- Fits on the tip of an M5 clamp screw and insulates it from the busbar that it presses on, in a 720 V board.
- The screw ends in a 0.5 mm chamfer. It turns while it is tightened and presses with up to 500 N.
- Creepage from bar to screw: at least 12 mm.
- The screw's axis runs 5 mm above a flat plastic face, which the cap must clear.
- Up to 15 mm of length is free between bar and screw holder.
- It is pushed on by hand and must not drop off before the screw is tightened.
- Bar at up to 70 °C; UL 94 V-0.
- 80,000 a year.

The 5 mm from axis to face limits the radius, so the cap is 9.5 mm in diameter and clears by about a quarter of a millimetre. The creepage has to come from length. At 12.5 mm long, the path up the side and across the rim to the screw is about 14 mm.

Under the screw is a solid floor 3.5 mm thick. The bottom of the hole is coned to follow the screw's chamfer, but is 0.05 mm wider all round, so only the 4 mm flat of the tip bears: 500 / 12.6 = 39.7 MPa. Glass-filled PA6 carries that beside a 70 °C bar.

The hole is 5.3 mm at the mouth, loose enough for the screw to turn while the cap stands still on the bar. Three narrow ribs reach in to 4.7 mm and grip the thread, and their first 2 mm slope so that a thumb can push the cap on. It is a plain moulding with the hole on a core pin, and the outside tapers by one degree.

The model, in CadQuery:

```python
"""Tip cap. Insulates a clamp screw from the bar, with 14 of creepage. It pushes on over three ribs, and the screw turns in it."""

from math import radians, tan
import cadquery as cq

DRAFT = 1
PLAY = 0.1
SLOPE = tan(radians(DRAFT))
SCREW_D = 5
CAP_D, CAP_H, CAP_HOLE, CAP_FLOOR = 9.5, 12.5, 5.3, 3.5
GRIP_D, GRIP_W, GRIP_LEAD = 4.7, 0.8, 2

deep = CAP_H - CAP_FLOOR
cap = (
    cq.Workplane("XZ")
    .polyline([(0, 0), (CAP_D / 2, 0), (CAP_D / 2 - CAP_H * SLOPE, CAP_H), (0, CAP_H)])
    .close()
    .revolve(360, (0, 0, 0), (0, 1, 0))
    .faces(">Z")
    .edges()
    .fillet(0.5)
)

bevel = SCREW_D / 10  # follows the screw's chamfer, 0.05 wider all round; the flat of the tip bears
hole = (
    cq.Workplane("XZ")
    .polyline([
        (0, 0),
        (CAP_HOLE / 2, 0),
        (CAP_HOLE / 2 - PLAY * (deep - bevel) / deep, deep - bevel),
        (CAP_HOLE / 2 - PLAY - bevel, deep),
        (0, deep),
    ])
    .close()
    .revolve(360, (0, 0, 0), (0, 1, 0))
)
cap = cap.cut(hole)

rib = [(CAP_HOLE / 2 + PLAY, 0), (GRIP_D / 2 + PLAY / 2, GRIP_LEAD), (GRIP_D / 2, deep), (CAP_HOLE / 2 + PLAY, deep)]
grip = cq.Workplane("XZ").polyline(rib).close().extrude(GRIP_W / 2, both=True)
for angle in (0, 120, 240):
    cap = cap.union(grip.rotate((0, 0, 0), (0, 0, 1), angle))

result = cap
```
